This column carries one side of a wafer pod port, and hides a lead screw and guide rod whose dust must not reach the wafers. Datum: the screw's axis, x outward, y to the rear.

- Height between base and head: 301 mm.
- The rod stands at (2, −28).
- A moving bracket travels nearly the full height. Inside, it fills x −9.2 to 9.5 and y −45 to 15.5, less the corner cut off from (−3, −45) to (9.5, −33). Its arm, 7 mm wide, enters from the −x side at y −45 to −38.
- At both ends, M4 screws arrive at (−4.5, 24.5) and (6, −48.5). Round each is a locating ring, 5.95 mm across, that enters 3 mm.
- Cable ducts, 24 mm wide (x −10 to 14), close against flat faces at y = −53 and y = 29.
- A moving door passes at x = −21.
- A fan under the base draws 0.45 l/s of air down the column.
- Load: 200 N downward.
- 300 a year.

The same section serves from end to end, so I extrude it in 6063-T6 with 2.2 mm walls and the arm's slot already in the section. Each column is then sawn and milled to 301 mm. The load is no issue: 200 N on roughly 500 mm² is 0.4 MPa.

The slot is 10 mm wide, which leaves the arm 1.5 mm each side. It is kept that narrow so that the fan's 0.45 l/s enters along its 301 mm at 0.15 m/s, and holds the dust in. Beside it the inner wall steps out by 3 mm to x = −13, which gives the bracket 1.6 mm of clearance inside and leaves 8 mm to the door.

Two round ports run the full length at the screw positions, with 3.3 mm bores. They are tapped M4 for 16 mm at each end, so no end plates are needed. Each mouth is opened to 6 mm, 3.3 mm deep, for the locating ring. The front and rear faces are flat for the ducts.

The part in OpenSCAD (millimetres):

```openscad
// Right column. The screw's axis, the brief's datum, stands at (155, 0) here; z = 0 is the lower end.

$fn = 96;
eps = 0.01;

COLUMN_H = 301;
PITCH = 0.7;  // M4
COLUMN_SLOT = [-46.5, -36.5];
COLUMN_IN = 145;
COLUMN_OUT = 169;
COLUMN_FRONT = -53;
COLUMN_REAR = 29;
COLUMN_WALL = 2.2;
COLUMN_PORTS = [[150.5, 24.5], [161, -48.5]];
PORT_THREAD = 16;
RING_SEAT_D = 6;
RING_SEAT = 3.3;

module discs(points, d) {
    for (p = points) translate(p) circle(d = d);
}

module drill(points, d, z0, z1) {
    translate([0, 0, z0]) linear_extrude(z1 - z0) discs(points, d);
}

module ported(ports) {
    difference() {
        union() {
            children();
            discs(ports, 8.4);
        }
        discs(ports, 4 - PITCH);
    }
}

module column_section() {
    x0 = COLUMN_IN;
    x1 = COLUMN_OUT;
    y0 = COLUMN_FRONT;
    y1 = COLUMN_REAR;
    t = COLUMN_WALL;
    near = COLUMN_SLOT[0];
    far = COLUMN_SLOT[1];

    ported(COLUMN_PORTS) difference() {
        polygon([
            [x0, y0], [x1, y0], [x1, y1], [x0, y1],
            [x0, 21], [x0 - 3, 18], [x0 - 3, far], [x0, far]
        ]);
        polygon([
            [x0 + t, y0 + t], [x1 - t, y0 + t], [x1 - t, y1 - t], [x0 + t, y1 - t],
            [x0 + t, 20], [x0 - 3 + t, 17], [x0 - 3 + t, far],
            [x0 - 1, far], [x0 - 1, near], [x0 + t, near]
        ]);
    }
}

difference() {
    linear_extrude(COLUMN_H) column_section();
    drill(COLUMN_PORTS, 4, -eps, PORT_THREAD);
    drill(COLUMN_PORTS, 4, COLUMN_H - PORT_THREAD, COLUMN_H + eps);
    drill(COLUMN_PORTS, RING_SEAT_D, -eps, RING_SEAT);
    drill(COLUMN_PORTS, RING_SEAT_D, COLUMN_H - RING_SEAT, COLUMN_H + eps);
}
```
